- Fixed half of a bench vise: holds the fixed jaw face, guides the sliding jaw, anchors the screw's nut, and offers a flat of 50 x 75 mm for hammering.
- Datum: slide axis; x = 0 at the swivel, positive to the tail.
- Jaw face: 102 x 25 x 11 mm, front at x = -91, top at z = 116; two M6 x 16 screws at y = ±25.
- Slide: 54.92 mm round, tail at x = 154 when shut, travel 165 mm. Its 12 mm key reaches z = -31.5.
- Nut: 34.96 mm seat; 41 mm flange bearing forwards at x = 168; two 6 mm cross pins at x = 162. A 45.1 mm cap closes over it.
- Base top: z = -55. A 10 mm dowel rises 13 mm above it.
- M10 bolts at y = ±55; 17 mm nuts bear at z = -35. Bolts and dowel may tilt 2 degrees.
- Loads: grip 14 kN, nut pull 17 kN, swivel 400 N m, hammering.

Hammering and a bending jaw call for ductile iron, and the hollow shape for a cored sand casting. It parts on the middle plane.

The grip acts 103.5 mm above the slide, so the guide must resist about 1,450 N m. I make the bore 142 mm long, which puts about 10 kN on each end while the slide fills it. At full travel 79 mm of slide are left in it, and the ends see about 18 kN. Behind the bore a cored room lets it and the keyway run out. The barrel's nose hangs slightly low, to leave metal under the keyway.

The tail closes with a 12 mm wall, and the nut's flange bears on its rear face in a recess 6 mm deep. The jaw's neck is 63 mm wide and spreads into horns behind the insert. Behind it the milled anvil is about 63 x 86 mm.

The flange takes the bolts in radial slots, 10.4 x 12 mm, and the dowel in an 11 mm hole. They let the bolts tilt but leave only 0.2 mm a side against turning. Fitting faces stay bare, the rest is painted.

CAD program (build123d, mm):

```python
"""Body."""

from math import radians, tan
from build123d import *

JAW_X = -91  # gripping face of the fixed jaw
DRAFT, DOME, BLEND, EDGE = 1.2, 5, 5, 3
STOCK = 2.5  # on cast faces that are machined
JAW_W, JAW_TOP = 102, 116
INSERT_T = 11
INSERT_H = 25
INSERT_SCREW_Y = 25
LIP, CHIN_Z, THROAT, NECK_W = 3, 79, 26, 63
CROWN, CROWN_R, CROWN_ANGLE = (12, 119), 48, 52
HORN_DEPTH, HORN_Z, HORN_R, HORN_TAPER, HORN_BLEND = 50, 82, 14, 4, 10
NOSE_X, BODY_END = -90, 174
BARREL = [(NOSE_X + 1, 41), (0, 43.5), (65, 46), (120, 41.5), (152, 35.3), (165, 30.5), (BODY_END, 24.5), (BODY_END + STOCK, 22.3)]  # x, radius; the last row is stock
BARREL_DROOP = 0.5  # the nose hangs low, for metal under the keyway
NECK_FOOT, ANVIL_FRONT, ANVIL_BACK, ANVIL_Z = (82, 46), 89, 173, 51
FLANGE_Z, FLANGE_H, FLANGE_R, FLANGE_TOP_R, FLANGE_RISE = -55, 21, 68, 64, 4
LOCK_Y, LOCK_Z, LOCK_SEAT_D = 55, -35, 19
BORE_D = 55
GUIDE_L, CORED = 142, [(126, 34), (156, 29)]  # x, radius of the cored room behind the guide
KEY_W = 12
KEY_H = 8
KEY_FLOOR = 23.5
KEYWAY_W, KEYWAY_TO = KEY_W + 0.1, KEY_FLOOR + KEY_H + 0.4
RECESS_DEPTH = 6
CAP_D = 45
CAP_LEAD_IN = 0.4
NUT_SEAT_D = 35
NUT_PIN_D = 6
NUT_PIN_X = -6
DOWEL_HOLE_D = 11
DOWEL_HOLE_DEPTH = 15
LOCK_SLOT_W, LOCK_SLOT_L = 10.4, 12
INSERT_TAP = (6, 1, 14, 18)
INSERT_Z, LEDGE_Z = JAW_TOP - INSERT_H / 2, JAW_TOP - INSERT_H
NUT_X = BODY_END - RECESS_DEPTH
GUIDE_END = NOSE_X + GUIDE_L
UP = (Align.CENTER, Align.CENTER, Align.MIN)
DOWN = (Align.CENTER, Align.CENTER, Align.MAX)


def turned(*corners, axis=Axis.X):
    """A round solid from the corners of its half section: (x, radius) about x, or (radius, z) about z. A third number rounds the corner."""
    with BuildPart() as solid:
        with BuildSketch(Plane.XZ) as section:
            Polygon(*[corner[:2] for corner in corners], align=None)
            for *at, radius in [corner for corner in corners if len(corner) == 3]:
                fillet(section.vertices().sort_by_distance(at)[0], radius)
        revolve(axis=axis)
    return solid.part


def across(x):
    """Where a hole along y crosses the x axis."""
    return Plane((x, 0, 0), z_dir=(0, 1, 0))


def blind_hole(d, under, depth, drill):
    """A tapped or reamed hole down from z = 0, drilled under size and ending in the drill's point."""
    r = (d - under) / 2
    return turned((0, 0), (0, -drill - r * tan(radians(20))), (r, -drill), (r, -depth), (d / 2, -depth), (d / 2, 0), axis=Axis.Z)


def upright(*back):
    """The near half of a jaw's head and neck, gripping toward -x. back is the outline from the foot of its slope on."""
    half = JAW_W / 2 + STOCK
    end = Plane.XZ.offset(half)
    with BuildPart() as jaw:
        with BuildSketch(Plane.XZ) as side:
            with BuildLine():
                Polyline((THROAT, 0), (THROAT, CHIN_Z), (LIP, CHIN_Z), (LIP, CROWN[1]), CROWN)
                crown = JernArc(CROWN, (1, 0), CROWN_R, -CROWN_ANGLE)
                TangentArc(crown @ 1, back[0], tangent=crown % 1)
                Polyline(*back, (THROAT, 0))
            make_face()
            fillet([v for v in side.vertices() if (round(v.X), round(v.Y)) in ((THROAT, CHIN_Z), NECK_FOOT)], EDGE + 1)
        extrude(amount=half, dir=(0, -1, 0))
        draft(jaw.faces().filter_by(Axis.Y, reverse=True), Plane.XZ, DRAFT)
        # The side is scooped away to the neck's width, and leaves the horn that backs the insert
        with BuildPart(mode=Mode.SUBTRACT) as scoop:
            with BuildSketch(end):
                with BuildLine():
                    chin = Line((-20, HORN_Z), (HORN_DEPTH - HORN_R, HORN_Z))
                    horn = JernArc(chin @ 1, (1, 0), HORN_R, 120)
                    out = PolarLine(horn @ 1, 30, direction=horn % 1)
                    Polyline(out @ 1, (200, (out @ 1).Y), (200, -20), (-20, -20), chin @ 0)
                make_face()
            extrude(amount=half - NECK_W / 2, dir=(0, 1, 0))
            draft(scoop.faces().filter_by(Axis.Y, reverse=True), end, -HORN_TAPER)
            fillet(scoop.faces().sort_by(Axis.Y)[-1].edges(), HORN_BLEND)
        cheek = jaw.faces().filter_by(Axis.Y).sort_by(Axis.Y)[1].edges()
        fillet(cheek.filter_by(Axis.Z) + cheek.filter_by(GeomType.CIRCLE).sort_by(SortBy.LENGTH)[-1:], EDGE)
    return jaw.part


def barrel(rows):
    """The near half of a cast barrel through rows of (x, radius), with domed and rounded ends."""
    (start, r0), (end, r1), rise = rows[0], rows[-1], tan(radians(DOME))
    with BuildPart() as solid:
        with BuildSketch(Plane.XZ) as section:
            with BuildLine():
                Spline(*rows)
                Polyline(rows[0], (start - r0 * rise, 0), (end + r1 * rise, 0), rows[-1])
            make_face()
            fillet(section.vertices().sort_by(Axis.Y)[2:], EDGE)
        revolve(axis=Axis.X, revolution_arc=180)
    return solid.part


def seams(builder):
    """The edges where the last two shapes met, off the middle plane."""
    return [e for e in builder.edges(Select.NEW) if e.center().Y < -1]


def insert_seat():
    """What is cut from a jaw that grips toward -x: its top and ends, the insert's ledge and two M6 holes."""
    with BuildPart() as cut:
        with Locations((0, 0, CHIN_Z)):
            Box(2 * (HORN_DEPTH + 5), JAW_W + 10, JAW_TOP, align=UP)
        with BuildSketch(Plane.XZ):
            Polygon((-60, 0), (-60, LEDGE_Z), (INSERT_T, LEDGE_Z), (INSERT_T, JAW_TOP), (60, JAW_TOP), (60, 0), align=None)
        extrude(amount=JAW_W / 2, both=True, mode=Mode.SUBTRACT)
        with Locations(*[Plane((INSERT_T, y, INSERT_Z), z_dir=(-1, 0, 0)) for y in (-INSERT_SCREW_Y, INSERT_SCREW_Y)]):
            add(blind_hole(*INSERT_TAP))
    return cut.part


def body_casting():
    """The body as cast, with its origin on the screw above the swivel."""
    with BuildPart() as body:
        with Locations((JAW_X, 0, 0)):
            add(upright(NECK_FOOT, (ANVIL_FRONT, ANVIL_Z + STOCK), (ANVIL_BACK, ANVIL_Z + STOCK), (ANVIL_BACK, 0)))
        add(barrel(BARREL).rotate(Axis((BODY_END, 0, 0), (0, 1, 0)), -BARREL_DROOP))
        fillet(seams(body), BLEND)
        with BuildSketch(Plane.XZ) as flange:
            with Locations((0, FLANGE_Z)):
                Polygon((0, -2 * STOCK), (FLANGE_R, -2 * STOCK), (FLANGE_TOP_R, FLANGE_H), (0, FLANGE_H + FLANGE_RISE), align=None)
            fillet(flange.vertices().sort_by(Axis.Y)[-2], EDGE - 1)
        revolve(axis=Axis.Z, revolution_arc=-180)
        fillet(seams(body), EDGE)
        mirror(about=Plane.XZ)
    return body.part


def cored_room():
    """The body's hollow behind the guide, clear of slide and key."""
    wide, end = CORED
    return turned((GUIDE_END, 0), (GUIDE_END, wide[1], EDGE), (*wide, BLEND), (*end, EDGE - 1), (end[0], 0))


with BuildPart() as body:
    add(body_casting())
    split(bisect_by=Plane.YZ.offset(BODY_END), keep=Keep.BOTTOM)
    split(bisect_by=Plane.XY.offset(FLANGE_Z))
    with Locations((JAW_X, 0, 0)):
        add(insert_seat(), mode=Mode.SUBTRACT)
    with Locations((JAW_X + NECK_FOOT[0], 0, ANVIL_Z)):
        Box(ANVIL_BACK, JAW_W, 10, align=(Align.MIN, Align.CENTER, Align.MIN), mode=Mode.SUBTRACT)
    add(cored_room(), mode=Mode.SUBTRACT)
    with BuildSketch(Plane.YZ.offset(GUIDE_END + EDGE)):
        Circle(BORE_D / 2)
        Rectangle(KEYWAY_W, KEYWAY_TO, align=(Align.CENTER, Align.MAX))
    extrude(amount=-GUIDE_L - 10, mode=Mode.SUBTRACT)
    with Locations(Plane.YZ.offset(BODY_END)):
        CounterBoreHole(NUT_SEAT_D / 2, CAP_D / 2, RECESS_DEPTH)
        Cone(CAP_D / 2, CAP_D / 2 + CAP_LEAD_IN, CAP_LEAD_IN, align=DOWN, mode=Mode.SUBTRACT)
    with Locations((0, -LOCK_Y, LOCK_Z), (0, LOCK_Y, LOCK_Z)):
        Cylinder(LOCK_SEAT_D / 2, 10, align=UP, mode=Mode.SUBTRACT)
    with BuildSketch(Plane.XY.offset(LOCK_Z)):
        with GridLocations(0, 2 * LOCK_Y, 1, 2):
            SlotOverall(LOCK_SLOT_L, LOCK_SLOT_W, rotation=90)
    extrude(amount=-FLANGE_H, mode=Mode.SUBTRACT)
    with Locations((0, 0, FLANGE_Z)):
        Cylinder(DOWEL_HOLE_D / 2, DOWEL_HOLE_DEPTH, align=UP, mode=Mode.SUBTRACT)
    with Locations(across(NUT_X + NUT_PIN_X)):
        Hole(NUT_PIN_D / 2)

result = body.part
```
